Please design the lid over the electronics of a robot's large joint. People lean on it and bump into it, and depot staff open it often.

Datum: the joint's axis z and the level of its side port, z 0, with the port at 0°. The housing's rim is Ø90 and lies in a plane that crosses the axis at z 27 and rises 23° toward the port. A foam gasket 2 mm thick, 3.1 mm wide, sits between and should be squeezed to 1.35 mm.

Three standoffs with M3 threads end at z 48.5, on Ø72 at 60°, 180° and 300°. The screws are M3 × 6 pan heads, Ø5.6, with a 0.5 mm sealing washer. They must stay tight, and their heads must not catch a sleeve. Wires inside arch up to z 51. Dust and splashes, IP54. 6,000 a year.

Bumps call for a tough plastic, and 6,000 a year for a mould: PC-ABS, 1.8 mm thick, parted along the sloping rim. The sides lean 2° so that the lid leaves the mould.

The crown is at z 56, so its inside at 54.2 clears the wires by 3 mm. Its edge is rounded 10 mm for people's sake. At the rim a bead stands 1 mm proud at the back, growing to nearly 2 mm at the port, and stiffens the edge that presses the gasket.

The standoffs decide how far the gasket is squeezed. The lid's three bosses land on them at z 48.5, when the gap at the rim is 1.35 mm. Each boss has a hole for a brass sleeve as long as the boss is thick, so the screw clamps metal and the plastic can't creep.

The screw heads lie in scallops, open outward and leaning 12°, below the crown. Their edges are blended 0.8 mm. A low panel, 0.4 mm proud, stands on the back.

The model, in CadQuery:

```python
"""Large lid."""

import math
import cadquery as cq

CLEARANCE = {2.5: 2.9, 3: 3.4, 4: 4.5, 6: 6.6}
PAN_HEAD = {2.5: (5, 2.1), 3: (5.6, 2.4), 4: (8, 3.1)}  # ISO 7045: head, height
LID_SLOPE, LID_DRAFT, LID_WALL = 23, 2, 1.8
BEAD, BEAD_HEIGHT = 1, 2.4  # rolled edge of a lid
POST_ANGLES = (60, 180, 300)  # lid screws, from the side port
POCKET_DRAFT, POCKET_BLEND = 12, 0.8  # the scallops that they sit in
PAD, PAD_WIDTH, PAD_DRAFT = 0.4, 0.42, 12  # the raised panel on the back of a lid: proud, width over the lid's radius, lean of its sides
GASKET_GAP = 1.35
LIMITER_WALL = 0.4
SHOULDER = 1.6
BOARD = 1.6

# The origin is where the side port (+x) meets the axis; the lid is at +z, the output at -z.
r, output_end, lid_seam, lid_top, lid_edge = 45, 60, 27, 56, 10
small_screw, posts = 3, 72
roller_width, cup_length, spline_width = 14, 21.4, 6.5
seal_width, ball_width = 4, 7
stack, coil, coil_room = 13, 4.5, 3
carrier, lower_post, upper_post = 3, 11, 15

# levels along the axis, from the output to the lid
face = -output_end
ring0 = face + 1
case0 = ring0 + roller_width
spline0 = case0 + cup_length
spline1 = spline0 + spline_width
seal0 = spline1 + 0.7
seal1 = seal0 + seal_width
front0 = seal1 + SHOULDER
front1 = front0 + ball_width
stack0 = front1 + 1.2
stack1 = stack0 + stack
carrier0 = stack1 + coil + coil_room
carrier1 = carrier0 + carrier
board0 = carrier1 + lower_post
board1 = board0 + BOARD
boss0 = board1 + upper_post
rim_low = lid_seam - r * math.tan(math.radians(LID_SLOPE))
low = rim_low - 4
# across the axis
limiter = CLEARANCE[small_screw] + 2 * LIMITER_WALL


def lid_plane(above=0):
    slope = math.radians(LID_SLOPE)
    plane = cq.Plane(
        origin=(0, 0, lid_seam),
        xDir=(math.cos(slope), 0, math.sin(slope)),
        normal=(-math.sin(slope), 0, math.cos(slope)),
    )
    return cq.Workplane(plane).workplane(offset=above)


def lid_dome(inset):
    top = lid_top - inset
    foot = r + 0.4 - inset
    lean = (top - low) * math.tan(math.radians(LID_DRAFT))
    section = (
        cq.Sketch()
        .polygon([(0, low), (foot, low), (foot - lean, top), (0, top), (0, low)])
        .vertices(cq.selectors.NearestToPointSelector((foot - lean, top, 0)))
        .fillet(lid_edge - inset)
    )
    return cq.Workplane("XZ").placeSketch(section).revolve(360, (0, 0, 0), (0, 1, 0))


def scallops(width, z0, z1):
    """A slot for each screw, open outward and wider toward the top."""
    return (
        cq.Workplane("XY", origin=(0, 0, z0))
        .polarArray(posts / 2 + 5, POST_ANGLES[0], 360, len(POST_ANGLES))
        .slot2D(10 + width, width)
        .extrude(z1 - z0, taper=-POCKET_DRAFT)
    )


def lid_crown():
    """The dome with a scallop for each screw, open outward and blended in."""
    floor = boss0 + LID_WALL

    def is_rim(edge):
        center = edge.Center()
        if abs(center.z - floor) < 0.01:  # where the floor runs out of the dome
            return math.hypot(center.x, center.y) > posts / 2 + 5
        if center.z < floor or edge.geomType() == "LINE":
            return False
        return edge.geomType() != "CIRCLE" or edge.radius() < lid_edge - 1

    crown = lid_dome(0).cut(scallops(PAN_HEAD[small_screw][0] + 0.5, floor, lid_top + 1))
    return crown.edges().filter(is_rim).fillet(POCKET_BLEND)


def lid_pad():
    top = (rim_low + boss0) / 2
    panel = (
        cq.Workplane("XY", origin=(-r, 0, top))
        .rect(10, PAD_WIDTH * r)
        .extrude(low - top, taper=-PAD_DRAFT)
    )
    return lid_dome(-PAD).intersect(panel)


def lid_skin():
    bead = cq.Workplane(
        obj=cq.Solid.makeCone(r + BEAD + 0.3, r + BEAD - 0.7, lid_top - low, pnt=cq.Vector(0, 0, low))
    )
    return (
        bead.cut(lid_plane(GASKET_GAP + BEAD_HEIGHT).rect(200, 200).extrude(100))
        .faces(">Z")
        .edges()
        .fillet(1)
        .union(lid_crown())
        .union(lid_pad())
        .cut(lid_plane(GASKET_GAP).rect(200, 200).extrude(-100))
    )


def lid_room():
    """Inside of a lid, less the three screw bosses that run into its wall"""
    holes = (
        cq.Workplane("XY", origin=(0, 0, boss0))
        .polarArray(posts / 2, POST_ANGLES[0], 360, len(POST_ANGLES))
        .circle(limiter / 2)
        .extrude(LID_WALL)
    )
    return (
        lid_dome(LID_WALL)
        .cut(scallops(PAN_HEAD[small_screw][0] + 3.2, boss0, lid_top))
        .union(holes)
    )


result = lid_skin().cut(lid_room())
```
